An actuator in a dish-pointing rig swings by up to 7.5° on a 26 mm steel ball turned on its 20 mm guide tube, and this ring is the removable front half of the ball's seat. With the ball's centre as datum, the steel ear around it runs from 6 mm behind to 6 mm ahead and has a 30 mm bore open to the front, four M2.5 threads 7 mm deep on a 37 mm circle, and an outer radius of 24 mm; the rear half of the seat ends 0.5 mm behind the centre. The actuator pulls forward with up to 420 N, greased and indoors, and the ring goes on over the tube from the front. Four are made a year.

All the pull comes forward onto this half, so it needs a proper cup and a flange to hold it. It is turned in C360 brass, which runs well on the greased steel ball.

The cup is 26.08 mm across and reaches from 0.5 mm ahead of the centre to an opening 22.4 mm wide. That leaves about 137 mm² facing the pull, or 3 MPa. The opening widens to 24 mm at the front, so the tube can swing to about 8° before it touches.

A 29.98 mm spigot centres the ring in the ear. The flange is 44 × 5 mm, just inside the ear's outline. Four M2.5 screws share the load at 105 N each, about 31 MPa in the thread, and their heads are sunk in 5 mm counterbores. Spigot, flange and cup are cut in one chucking, so the ball sits true to the bore.

The model, in build123d:

```python
"""Front seat."""

import math
from build123d import *

EDGE = 0.5  # lead-ins and broken edges
SLIP = 0.02  # a pilot or spigot under its bore
BALL_PLAY = 0.08  # the cup over the ball, on the diameter; the actuator's forward pull takes it up
CLEAR = {2.5: 2.9, 3: 3.4, 4: 4.5, 5: 5.5, 6: 6.6, 8: 9}  # ISO 273 medium
UPRIGHT_T = 12
TUBE_BALL_D = 26
SEAT_D = 30
SEAT_REACH = 6.5
SEAT_GAP = 0.5
SEAT_FLANGE_D, SEAT_FLANGE_T, SEAT_MOUTH_D = 44, 5, 24
SEAT_PCD = 37
SEAT_CBORE = (5, 2.7)
TUBE_D = 20


def section(*corners):
    """Half the section of a turned piece, as corners (r, z); a corner (r, z, c) is chamfered by c."""
    points = []
    for k, (r, z, *size) in enumerate(corners):
        here = Vector(r, z)
        beside = [Vector(corners[j % len(corners)][:2]) for j in (k - 1, k + 1)]
        points += [here + (other - here).normalized() * size[0] for other in beside] if size else [here]
    with BuildSketch(Plane.XZ) as half:
        Polygon(*points, align=None)
    return half.sketch


def circle_of(pcd, start=0):
    return [polar_point(pcd / 2, start + 90 * k) for k in range(4)]


def polar_point(radius, angle):
    return radius * math.cos(math.radians(angle)), radius * math.sin(math.radians(angle))


SEAT_HOLES = circle_of(SEAT_PCD, 45)

seat, face = (SEAT_D - SLIP) / 2, UPRIGHT_T / 2 + SEAT_FLANGE_T
with BuildPart() as ring:
    revolve(section((SEAT_MOUTH_D / 2, SEAT_GAP), (seat, SEAT_GAP, EDGE), (seat, UPRIGHT_T / 2), (SEAT_FLANGE_D / 2, UPRIGHT_T / 2), (SEAT_FLANGE_D / 2, face, EDGE),
                    (SEAT_MOUTH_D / 2, face), (TUBE_D / 2 + 1.2, SEAT_REACH + 1), (TUBE_D / 2 + 1.2, SEAT_GAP + 1)), Axis.Z)
    Sphere((TUBE_BALL_D + BALL_PLAY) / 2, mode=Mode.SUBTRACT)
    with Locations(*[(x, y, face) for x, y in SEAT_HOLES]):
        CounterBoreHole(CLEAR[2.5] / 2, SEAT_CBORE[0] / 2, SEAT_CBORE[1])

result = ring.part
```
